This housing holds the output end of a planetary gearbox to a plate with a 50 mm bore and four M5 threads on a 70 mm circle; from that mounting face, positive towards the gears, a 20 x 42 x 12 sealed bearing lies from -2 to 10 mm and a 41 mm carrier turns from 15 mm on. At 21 mm it meets a ring gear, 59.8 mm outside with 45.76 mm tooth tips, through a 3 mm dowel reaching 4 mm in, 26.75 mm below the axis, and eight M3 screws reaching 8 mm in, on a 53.5 mm circle 12 degrees either side of the diagonals. The bearing brings 3.8 kN at the peak, its 27 mm inner ring must be reachable from the front for pressing, the frame is 60 mm square, and 3,000 are needed a year for dusty, splashed halls.

The bearing, the plate and the ring gear must share one axis, so this is a turned part. Bearing seat and gear spigot are cut in one holding, from 6061-T6 bar. The flange is then milled to 60 mm square and drilled.

- **Front:** a 49.97 x 3 mm pilot enters the plate. A 1 mm lip with a 35 mm bore stops the bearing and leaves its inner ring open to a press sleeve.
- **Seat:** 41.985 mm, a light press. A circlip groove behind the bearing locks it.
- **Rear:** a 45.73 mm spigot, 2 mm long, centres on the ring's tooth tips. Its 42.5 mm bore clears the carrier by 0.75 mm all round.
- **Flange:** 7.5 mm thick, with four 5.5 mm holes.

The M3 threads are 9 mm deep, more than the screws reach. The body is turned to 59.8 mm, so the mill that squares the flange does not graze it.

The part in CadQuery (millimetres):

```python
"""Output housing."""

import math
import cadquery as cq

FRAME, CORNER_D = 60, 80  # 60 mm servo flange: pilot 50 x 3, four M5 on 70, shaft 14
PILOT_D = 50
PILOT_L = 3
BOLT_CIRCLE = 70
SLIP = 0.03
SEAT_FIT = 0.015
LEAD = 0.5  # lead-in chamfer
PITCH = {2: 0.4, 3: 0.5, 4: 0.7, 5: 0.8}
TAP_DRILL = {2: 1.6, 3: 2.5, 4: 3.3, 5: 4.2}
CLEARANCE = {2: 2.4, 3: 3.4, 4: 4.5, 5: 5.5}
B6004 = (20, 42, 12, 27)
GEAR_FLANGE_T = 7.5
RING_X = 21
BODY_D = FRAME - 0.2  # under the flats, so that the mill doesn't graze it
SPIGOT_L = 2  # centres on the ring's tooth tips
BODY_CIRCLE = 53.5
BODY_SPREAD = 12
BODY_TAP = 9
BODY_DOWEL_D, BODY_DOWEL_L, BODY_DOWEL_AT = 3, 8, (0, -BODY_CIRCLE / 2)
MODULE = 0.4
SHIFT = 0.5
RING_TEETH = 117
RING_TIP_D = MODULE * (RING_TEETH - 1.6 - 2 * SHIFT)  # short tips clear the planets' root fillets
FRONT_BEARING_X, OUTPUT_LIP_D = -2, 35
CARRIER_X = 15
CARRIER_ROOM_D = 42.5
HOUSING_CLIP = dict(groove=44.5, slot=1.85, t=1.75, lug=5.9, b=4.1, hole=2.5, gap=7.1)  # DIN 472 42 x 1.75


def polar(r, angle):
    return (r * math.cos(math.radians(angle)), r * math.sin(math.radians(angle)))


def circle_of(d, count, start=0):
    return [polar(d / 2, start + 360 * k / count) for k in range(count)]


BOLTS = circle_of(BOLT_CIRCLE, 4, 45)
BODY_SCREWS = [p for side in (-1, 1) for p in circle_of(BODY_CIRCLE, 4, 45 + side * BODY_SPREAD)]


def contour(rows, bore=False):
    """The (radius, z) points of a turned outside or bore, with its chamfers; both ends meet a flat face."""
    points = [cq.Vector(row[0] / 2, row[1]) for row in rows]
    face = cq.Vector(1 if bore else -1, 0)
    points, out = [points[0] + face, *points, points[-1] + face], []
    for before, here, after, row in zip(points, points[1:], points[2:], rows):
        out += [here + (side - here).normalized() * row[2] for side in (before, after)] if len(row) > 2 else [here]
    return [(round(p.x, 4), round(p.y, 4)) for p in out]


def revolved(points):
    """The solid turned from a closed (radius, z) profile."""
    return cq.Workplane("XZ").polyline(points).close().revolve(360, (0, 0, 0), (0, 1, 0))


def drill(z, places, d, depth, point=False):
    """Tools for holes that go down from each place at height z, flat or ending in the drill's point."""
    tip = depth + 0.3 * d if point else depth
    tool = revolved([(0, 0), (d / 2, 0), (d / 2, -depth), (0, -tip)]).val()
    return (
        cq.Workplane("XY", origin=(0, 0, z))
        .pushPoints(places)
        .eachpoint(lambda loc: tool.moved(loc), useLocalCoordinates=True)
    )


HOUSING_END, GEAR_SEAT_D, SPIGOT_D = RING_X + SPIGOT_L, B6004[1] - SEAT_FIT, RING_TIP_D - SLIP
FRONT_BEARING_END = FRONT_BEARING_X + B6004[2]
OUTPUT_OUTSIDE = [(PILOT_D - SLIP, -PILOT_L, LEAD), (PILOT_D - SLIP, 0), (CORNER_D, 0), (CORNER_D, GEAR_FLANGE_T), (BODY_D, GEAR_FLANGE_T),
                  (BODY_D, RING_X, 0.2), (SPIGOT_D, RING_X), (SPIGOT_D, HOUSING_END, 0.3)]
OUTPUT_INSIDE = [(OUTPUT_LIP_D, -PILOT_L, 0.3), (OUTPUT_LIP_D, FRONT_BEARING_X), (GEAR_SEAT_D, FRONT_BEARING_X), (GEAR_SEAT_D, CARRIER_X - 1.5),
                 (CARRIER_ROOM_D, CARRIER_X - 0.5), (CARRIER_ROOM_D, HOUSING_END, 0.3)]

# what lies within the 60 mm square
frame = cq.Workplane("XY", origin=(0, 0, -PILOT_L)).box(FRAME, FRAME, HOUSING_END + PILOT_L, centered=(True, True, False))

clip_groove = (
    cq.Workplane("XY", origin=(0, 0, FRONT_BEARING_END))
    .circle(HOUSING_CLIP["groove"] / 2)
    .circle(OUTPUT_LIP_D / 2)
    .extrude(HOUSING_CLIP["slot"])
)

housing = (
    revolved(contour(OUTPUT_OUTSIDE) + contour(OUTPUT_INSIDE, bore=True)[::-1])
    .intersect(frame)
    .cut(clip_groove)
    .cut(drill(GEAR_FLANGE_T, BOLTS, CLEARANCE[5], GEAR_FLANGE_T))
    # blind tapped holes, drilled some pitches deeper
    .cut(drill(RING_X, BODY_SCREWS, 3, BODY_TAP))
    .cut(drill(RING_X, BODY_SCREWS, TAP_DRILL[3], BODY_TAP + 3 * PITCH[3], point=True))
    .cut(drill(RING_X, [BODY_DOWEL_AT], BODY_DOWEL_D - SEAT_FIT, BODY_DOWEL_L / 2 + 1, point=True))
)

result = housing
```
